- Carries a robot's nodding head between two yoke plates, and leads the head's cables into it.
- Datum: the middle of the yoke, along the axis.
- Two bearings, 25 mm bore, lie from 39 to 46 mm either side.
- A belt pulley on the right drives it, with its set screw at 51.2 mm. Head hubs have theirs at 76 mm on both sides. All are M5 with 25 mm bores, and all must slide on from the ends.
- The head's end discs finish 96 mm from the middle on each side.
- Three 3 mm cables enter between the yoke plates, whose inner faces are 72 mm apart, and leave at the left end. Two have USB-C plugs, 12 x 6.5 mm.
- Torque 3.5 N m at most, ±30°.
- Number: 20 a year.

The plugs decide the bore. A 12 x 6.5 mm plug measures 13.6 mm across its corners and passes 18 mm easily, which leaves a 3.5 mm wall under the bearings.

Free-cutting steel tube is turned to 24.98 mm over its whole 192 mm, so bearings, pulley and hubs slide on from either end. The inner rings are then bonded. The ends finish flush with the head's discs.

Cables enter by a window 40 mm long and 13 mm wide, in one side only. It opens the tube, but only the left hub's share of the torque crosses it. With 1.75 N m on 54 mm of remaining wall, the shear is about 8 MPa. Left sharp, the window's long outer edges would come to 59°, and the cables can rub on them at every nod. So all its edges are rounded to 1 mm, inside and out, by hand after milling.

Three flats, 8 mm wide and 0.8 mm deep, take the set screws. Any burr stays below the sliding surface, so the hubs still come off. Flats and window face the same way and are milled in one set-up.

The part in CadQuery (millimetres):

```python
"""Tilt shaft."""

import cadquery as cq

YOKE_X = 36
YOKE_T = 10
YOKE_OUT = YOKE_X + YOKE_T
BEARING_BORE = 25
PULLEY_SCREW = 5.2
SHAFT_BORE = 18
SHAFT_SLIP = 24.98
SHAFT_FLAT = 11.7
FLAT_W = 8
HUB_SCREW_X = 76
SHAFT_WINDOW = (40, 13)
WINDOW_EDGE_R = 1
HEAD_X = 96


def flat(z):
    """A flat for a set screw on a hollow shaft, toward +x."""
    return cq.Workplane("XY").box(4, BEARING_BORE, FLAT_W).translate((SHAFT_FLAT + 2, 0, z))


TILT_FLATS = (-HUB_SCREW_X, YOKE_OUT + PULLEY_SCREW, HUB_SCREW_X)

slip, bore = SHAFT_SLIP / 2, SHAFT_BORE / 2
half = [(slip, HEAD_X - 0.5), (slip - 0.5, HEAD_X), (bore + 0.5, HEAD_X), (bore, HEAD_X - 0.5)]
profile = [*[(a, -z) for a, z in half[::-1]], *half]
shaft = (
    cq.Workplane("XZ")
    .polyline([(-a, z) for a, z in profile])  # the surface's seam lies opposite the window
    .close()
    .revolve(360, (0, 0, 0), (0, 1, 0))
)
for z in TILT_FLATS:
    shaft = shaft.cut(flat(z))

# the head's cables enter here
window = cq.Workplane("YZ").slot2D(*SHAFT_WINDOW, angle=90).extrude(BEARING_BORE)
shaft = shaft.cut(window)

# Round the window's edges inside and out, as the cables rub there; those along x only join its walls
shaft = (
    shaft.edges("not |X")
    .filter(lambda e: e.Center().x > 0 and abs(e.Center().z) < SHAFT_WINDOW[0])
    .fillet(WINDOW_EDGE_R)
)

result = shaft
```
